The operator of a welding arm reads its state from a glowing line round the tool end. Six light pipes 2.5 mm across, at 60° spacing, end just below the floor of a groove that is 3 mm wide and 76 mm across at its floor, in a body 80 mm across. This part fills the groove, spreads the light between the pipes and keeps dust out of their holes. It carries no load except wiping and light knocks, but sits within reach of spatter; 300 a year are needed.

Translucent silicone softens the light of the pipes, and it stands spatter better than a clear hard plastic would. It also stretches over the 80 mm body into the groove, so the ring needs no joint and no glue.

With six pipes, though, the operator would see six spots and not a line. The pipes shine straight out through only 2.4 mm of silicone, so each lights a patch about 7 mm long, and six of them lie 42 mm apart at the surface. So the tool end's designer is asked for 36 pipes at 10° spacing, and the tool board's designer for an LED behind each: that is 7 mm apart, and the patches meet. The holes still leave 3 mm of the tool end's wall between them.

A plain section is enough, so each ring is a 3 mm slice cut from extruded tube. That needs no mould, which suits 300 small pieces a year.

The tube is 73 mm inside and 77.8 mm outside. The bore is 3 mm smaller than the groove's floor, which gives about 4% stretch. That holds the ring down on the floor and closes the pipes' holes. Extruded silicone this wide is commonly held to about ±1.3 mm, so a bore of 75.2 mm might come out at 76.5 mm; the ring would then lie loose and let dust into the holes. The 73 mm bore always grips: even at 74.3 mm it still stretches by 2%. The ring is cut as wide as the groove and loses only about 0.06 mm when stretched, so both flanks keep it square. Fitted, it stands about 0.35 mm out of the body's surface, with little for a cable to catch.

CAD program (build123d, mm):

```python
"""Light ring."""

from dataclasses import dataclass
from build123d import *

WALL = 4
REAR_RING_WIDTH = 10
RIM = 3
CAP_SEAL = 1.5
CAP_SQUEEZE = 0.8
RACE = 9
FLANGE_NECK = 5.5
FLANGE_PILOT = 2.5
TUBE_SEAT = 6
SEAL = 4
SEAL_STEP = 1
PLATE = 4
PLATE_PILOT = 2.5
CASE_FLANGE = 4
CASE_WALL = 2.5
SHAFT_SEAL = (20, 26, 3)  # lip seal on the wave generator's hub
CLIP = 1
BEARING_W = 5
BEARING_LIP = 2
STATOR_SHOULDER = 10
TUBE_TAIL = 18.6


@dataclass(frozen=True)
class Size:
    """A joint module. Z is its axis, toward the output; X is its branch; the origin is where the two cross."""

    name: str
    r: float  # outside radius
    front: float  # to the next link's face
    back: float  # to the cap's face
    branch: float  # to the branch's face
    screws: int  # in each ring
    ratio: int
    cup: float  # length of the flexspline
    gear_pitch: float
    output_circle: float
    output_screw: int
    pilot: float
    stator: float
    rotor: float
    rated: float
    peak: float

    bore = property(lambda s: 2 * (s.r - WALL))
    gear_circle = property(lambda s: s.bore - 8)
    seal_seat = property(lambda s: s.bore + 2 * SEAL_STEP)
    seal_land = property(lambda s: s.seal_seat - 2 * SEAL)
    output_thread = property(lambda s: s.output_screw + 3)
    cap_spigot = property(lambda s: s.rear_bore - 1)
    cap_groove = property(lambda s: s.cap_spigot + 2 * CAP_SQUEEZE * CAP_SEAL)
    ledge_bore = property(lambda s: s.stator + 2 * CASE_WALL + 1)
    rear_bore = property(lambda s: 2 * (s.r - REAR_RING_WIDTH))
    output = property(lambda s: s.front - FLANGE_NECK)
    cam = property(lambda s: s.output - RACE - s.cup)
    gear = property(lambda s: s.cam - PLATE_PILOT - 0.5)
    gear_pilot = property(lambda s: s.gear_pitch + 4)
    ledge = property(lambda s: s.gear - PLATE - CASE_FLANGE)
    rear = property(lambda s: 35 - s.back)
    tail = property(lambda s: RIM - s.back)
    shaft_seal = property(lambda s: s.gear + PLATE_PILOT - SHAFT_SEAL[2])
    front_bearing = property(lambda s: s.shaft_seal - 0.2 - CLIP - BEARING_W)
    rear_bearing = property(lambda s: s.rear + BEARING_LIP)
    stack = property(lambda s: (s.rear + STATOR_SHOULDER, s.ledge - 1))
    tube_length = property(lambda s: s.output - FLANGE_PILOT + TUBE_SEAT - s.rear + TUBE_TAIL)
    angles = property(lambda s: [(k + 0.5) * 360 / s.screws for k in range(s.screws)])


SMALL = Size("Small", 40, 54, 50, 48, 6, 100, 20, 36, 34, 4, 22, 50, 29, 14, 30)
LIGHT = 3
LIGHT_DEPTH = 2
LIGHT_GRIP, LIGHT_WALL = 1.5, 2.4  # by which its free radius is less than the groove floor's, beyond the tolerance of an extruded bore; the tube's wall


def outline(points, plane=Plane.XY):
    """A sketch through corners (u, v) or (u, v, radius)."""
    with BuildSketch(plane) as sketch:
        Polygon(*[p[:2] for p in points], align=None)
        for u, v, radius in (p for p in points if len(p) > 2 and p[2]):
            fillet(sketch.vertices().sort_by_distance((u, v, 0))[0], radius)
    return sketch.sketch


def half(points):
    """The half section (r, z) of a round piece."""
    return outline(points, Plane.XZ)


def ring(inner, outer, z0, z1):
    return half([(inner / 2, z0), (outer / 2, z0), (outer / 2, z1), (inner / 2, z1)])


bore = 2 * (SMALL.r - LIGHT_DEPTH - LIGHT_GRIP)  # free, before it is stretched into the groove

with BuildPart() as light:
    revolve(ring(bore, bore + 2 * LIGHT_WALL, 0, LIGHT))

result = light.part
```
